- The lower half of a drone's weatherproof battery bay; it carries no flight loads.
- Datum: the top of the hub plate, a hexagon 302 mm over its flats.
- On the plate: thirty screw heads, up to 7 mm across; four 12 mm pillars; four 8 mm hexagon posts; and thirteen M3 tapped holes, of which six are free to hold the shell.
- Cables come up through the middle, in a circle about 75 mm across. A foam bung, 77 mm across and 10 mm thick, is pressed into the floor round them and keeps the wet out.
- Above: a removable canopy, 367 mm inside its flats at 66 mm above the plate. A 3 mm foam strip seals the overlap.
- At the tail: a power socket, 40 × 20 mm, with screws 52 mm apart, and two 12 mm panel fittings 100 mm apart. All need one flat wall and are reached from outside.
- Rain, spray mist and sun.
- 100 a year, with little money for tooling.

A thin bowl with no flight load, at 100 a year, suits vacuum-formed ABS: it takes one simple mould. The wall is 2 mm, painted against the sun.

The bowl stands 69 mm high and widens all the way from the hub to the rim, so it leaves its mould freely. At the rim it is about 363 mm over the flats, so the overlap leaves a gap of 2 to 3 mm, in which the foam strip is squeezed.

The sides are flat facets. The rear one gives the socket and panel fittings a flat seat, and leans outward by 35 degrees, so its openings face partly downward and shed rain.

Every opening is trimmed after forming. The floor has 9 mm holes over the bolt heads, 13 mm holes round pillars and posts, 3.4 mm holes for the M3 screws and a 76 mm hole for the cables. The floor lies flat on the plate, where it can be bedded in sealant.

CAD program (build123d, mm):

```python
"""Lower shell. Its floor is bedded in sealant on the hub plate, whose top lies at z = 389 (HUB_TOP), and the cables come in through the foam bung. The tail is toward +y."""

import functools
import math
from build123d import *

CLEAR = {3: 3.4, 4: 4.5, 5: 5.5}  # clearance holes, by screw size
ARM_ANGLES = range(0, 360, 60)
LEG_ARMS = (1, 2, 4, 5)
DIHEDRAL = 2
ROOT_R, ROOT_Z = 94, 363  # the tube's axis, midway between its root clamps and the hub plates
TUBE_D = 35
TUBE_WALL = 1.5
CLAMP_BOLT_Y = 23
ROOT_CLAMP_R = (66, 122)
ROOT_KEY_X = 111
PLATE_T, PLATE_GAP = 3, 46
UPPER_PLATE_Z = ROOT_Z + PLATE_GAP / 2
HUB_TOP = UPPER_PLATE_Z + PLATE_T
SHELL_T = 2
SHELL_BASE, SHELL_BASE_R = [(395, 146.5, 162), (425, 151, 169)], 6
SHELL_BOWL, SHELL_BOWL_R, SHELL_RIM = [(408, 143, 159), (451, 173, 190), (480, 174.5, 191.5)], 8, 458
PILLAR_R = 152
SHELL_SCREW = (150, 24)
HEAD_ROOM, POST_ROOM = 9, 13  # holes in the shell's floor for the bolt heads, and for the pillars and deck posts
FLOOR_OPENING = 76
PANEL_Z = 429
PANEL_WINDOW = (40.6, 20.6, 3.3)
PANEL_SCREW_X = 26
PANEL_PORT_X = 50
PANEL_HOLE = 12.2
BOARD_POST_R = 97
BOARD_POST_ANGLES = (30, 150, 210, 270, 330)
BOARD_TONGUE_POST = (30, 112)
DECK_POST_R = 118
DECK_POST_ANGLES = (30, 150, 210, 330)


def polar(radius, angle):
    return radius * math.cos(math.radians(angle)), radius * math.sin(math.radians(angle))


def round_hub(points, angles=ARM_ANGLES):
    """The given (x, y) points, turned to each of the angles."""
    return [tuple(Vector(*p).rotate(Axis.Z, a))[:2] for a in angles for p in points]


def spot(place, *point):
    """Where a point of a placed piece lies in the product."""
    return (place * Pos(*point)).position


TURNS = [Rot(0, 0, a) for a in ARM_ANGLES]
ARMS = [turn * Pos(ROOT_R, 0, ROOT_Z) * Rot(0, -DIHEDRAL, 0) * Pos(-ROOT_R, 0, 0) for turn in TURNS]
SIDES = (-CLAMP_BOLT_Y, CLAMP_BOLT_Y)
ROOT_BOLTS = round_hub([(r, y) for r in ROOT_CLAMP_R for y in SIDES])
ROOT_KEYS = round_hub([(spot(ARMS[0], ROOT_KEY_X, 0, (TUBE_D - TUBE_WALL) / 2).X, 0)])
PILLARS = [polar(PILLAR_R, ARM_ANGLES[k]) for k in LEG_ARMS]
SHELL_SCREWS = round_hub([SHELL_SCREW])
BOARD_POSTS = [polar(BOARD_POST_R, a) for a in BOARD_POST_ANGLES] + [(s * BOARD_TONGUE_POST[0], BOARD_TONGUE_POST[1]) for s in (-1, 1)]
DECK_POSTS = [polar(DECK_POST_R, a) for a in DECK_POST_ANGLES]
BOWL_SLOPE = math.degrees(math.atan2(SHELL_BOWL[1][1] - SHELL_BOWL[0][1], SHELL_BOWL[1][0] - SHELL_BOWL[0][0]))
PANEL_Y = SHELL_BOWL[0][1] + (PANEL_Z - SHELL_BOWL[0][0]) * math.tan(math.radians(BOWL_SLOPE)) + SHELL_BOWL_R / math.cos(math.radians(BOWL_SLOPE))
PANEL = Pos(0, PANEL_Y, PANEL_Z) * Rot(-90 - BOWL_SLOPE, 0, 0)  # on the outside of the rear facet, its z pointing outward
PANEL_HOLES = {CLEAR[3]: [(side * PANEL_SCREW_X, 0) for side in (-1, 1)], PANEL_HOLE: [(side * PANEL_PORT_X, 0) for side in (-1, 1)]}


def facet_ring(z, flat, corner):
    """The twelve points of a hexagon whose corners are cut off."""
    half = 2 * (flat - corner * math.cos(math.radians(30)))
    return [Vector(corner, side * half, z).rotate(Axis.Z, a) for a in ARM_ANGLES for side in (-1, 1)]


def faceted(rings):
    """A solid of flat facets through rings of points."""
    faces = [Face(Wire.make_polygon(ring)) for ring in (rings[0], rings[-1])]
    for low, high in zip(rings, rings[1:]):
        faces += [Face(Wire.make_polygon([low[i - 1], low[i], high[i], high[i - 1]])) for i in range(len(low))]
    return Solid(Shell(faces)).fix()


def rounded_facets(rings, radius):
    """That solid, grown by the radius, which rounds all its edges."""
    return offset(faceted(rings), radius, kind=Kind.ARC, mode=Mode.PRIVATE)


@functools.cache
def shell_body(wall):
    with BuildPart(mode=Mode.PRIVATE) as body:
        add(rounded_facets([facet_ring(*row) for row in SHELL_BASE], SHELL_BASE_R - wall))
        add(rounded_facets([facet_ring(*row) for row in SHELL_BOWL], SHELL_BOWL_R - wall))
    return body.part


SHELL_HOLES = {HEAD_ROOM: ROOT_BOLTS + ROOT_KEYS, POST_ROOM: PILLARS + DECK_POSTS, CLEAR[3]: SHELL_SCREWS + BOARD_POSTS}

with BuildPart() as shell:
    add(shell_body(0))
    add(shell_body(SHELL_T), mode=Mode.SUBTRACT)
    split(bisect_by=Plane.XY.offset(SHELL_RIM), keep=Keep.BOTTOM)
    with BuildSketch(Plane.XY.offset(HUB_TOP)):
        Circle(FLOOR_OPENING / 2)
        for d, places in SHELL_HOLES.items():
            with Locations(*places):
                Circle(d / 2)
    extrude(amount=2 * SHELL_T, both=True, mode=Mode.SUBTRACT)
    with BuildSketch(Plane(PANEL)):
        RectangleRounded(*PANEL_WINDOW)
        for d, places in PANEL_HOLES.items():
            with Locations(*places):
                Circle(d / 2)
    extrude(amount=2 * SHELL_T, both=True, mode=Mode.SUBTRACT)

result = shell.part
```
